A flowmeter hangs outside a cabinet's wall, and its gas must pass into the cabinet. One part is to hold the meter's upper end and carry the gas through.

Datum: the wall's outer face, positive outward.
- The wall is 1.21 mm thick, with a 12.5 mm hole.
- The meter's acrylic body has an M12 x 1 port. Its thread is relieved to 3 mm and ends at 16 mm; a vertical gas passage crosses it from 11.5 mm on and must stay free. An O-ring in the body seals against the wall.
- Inside, a bonded washer of 12.7 x 19 x 1.5 mm seals against the wall.
- A G1/8 elbow with a 6 mm thread seats 14 mm inside the wall's inner face. Its tube has a 6 mm bore.
- Nitrogen at 4 bar, up to 60 L/min.
- It is tightened from inside the cabinet.
- 300 a year.

A hollow screw does both jobs. I turn it from 19 mm hexagon brass bar and nickel-plate it. The hexagon is as wide across flats as the sealing washer, so it backs the washer fully, and it takes a spanner from inside.

The M12 x 1 shank ends at 11 mm, 0.5 mm short of the gas passage. Its thread starts at 2.6 mm; the plain part before it lies in the wall and the body's relief. That leaves 8 mm of engagement in the acrylic. Gas at 4 bar under the 17 mm O-ring lifts the body with only 0.4 x 227 = 91 N.

The hexagon's end has a G1/8 thread 8 mm deep, longer than the elbow's 6 mm, so the elbow seats on its face. The bore is 6 mm throughout, the same as the tube's, and does not throttle the flow.

CAD program (CadQuery, mm):

```python
"""Outlet stud. A hollow screw that holds the meter to the wall and takes an elbow."""

import math

import cadquery as cq

T = 1.21
PORT_D = 12
PORT_IN = 11
HEX = 19
STUD_HEAD = 14
STUD_SEAL = 1.5
STUD_BORE = 6
G18 = 9.73
G18_DEEP = 8

result = (
    cq.Workplane("XY", origin=(0, 0, -T - STUD_HEAD))
    .polygon(6, HEX / math.cos(math.pi / 6))
    .extrude(STUD_HEAD - STUD_SEAL)
    .faces(">Z")
    .workplane()
    .circle(PORT_D / 2)
    .extrude(T + STUD_SEAL + PORT_IN)
    .faces("<Z")
    .workplane()
    .cboreHole(STUD_BORE, G18, G18_DEEP)
)
```
